Exhaust gas leaves a laboratory fermenter through an upright tube inside a water-cooled shell. This part closes the ring-shaped gap between the two, once at each end.

- Shell: 14 mm outside, 12.2 mm inside, of 316L.
- Exhaust tube: 8 mm outside, also 316L, running through the shell's centre.
- At the top the tube ends 4 mm beyond the shell, and its wall there is 0.9 mm. At the bottom it runs on towards the lid.
- Two wires in the gap guide the water. They end 2 mm inside the shell's upper end.
- One shape must serve both ends.
- It keeps tube and shell concentric and holds cooling water at 0.5 bar, for good.
- Steam at 121 °C for 30 minutes after every run.
- Quantity: 400 a year.

The cap has to centre two tubes and seal the space between them permanently. Water pushes on it with only 0.05 × π/4 × (12.2² − 8²) = 3.3 N, so the joints decide its shape. I turn it from 316L, the metal of both tubes, and TIG weld it to each.

A 12 mm spigot enters the shell with 0.2 mm of play, and an 8.2 mm hole takes the exhaust tube. The spigot is 2 mm long, because the guide wires begin there.

The body is 14 mm across, level with the shell, and 4 mm thick, so at the top its face is level with the tube's end. A 2 mm chamfer narrows that face to 10 mm. This leaves a 0.9 mm rim round the hole, as thick as the tube's wall beside it, so both edges melt evenly under the torch.

The model, in FreeCAD:

```python
"""Condenser cap."""

import FreeCAD as App
import Part
from FreeCAD import Vector

VENT_D = 8
TUBE_PLAY = 0.2
SHELL_D = 14
SHELL_WALL = 0.9
CAP_H = 4
CAP_SPIGOT = 2


def rod(d, z0, z1):
    return Part.makeCylinder(d / 2, z1 - z0, Vector(0, 0, z0))


def bevel(piece, d, z, size):
    """Chamfers the round edge of that diameter and height."""
    rims = [e for e in piece.Edges if isinstance(e.Curve, Part.Circle)]
    return piece.makeChamfer(
        size,
        [e for e in rims if abs(2 * e.Curve.Radius - d) < 0.01 and abs(e.Curve.Center.z - z) < 0.01],
    )


cap = bevel(rod(SHELL_D, 0, CAP_H), SHELL_D, CAP_H, 2)
cap = cap.fuse(rod(SHELL_D - 2 * SHELL_WALL - TUBE_PLAY, -CAP_SPIGOT, 0))
cap = cap.cut(rod(VENT_D + TUBE_PLAY, -CAP_SPIGOT, CAP_H)).removeSplitter()

result = cap
Part.show(result)
```
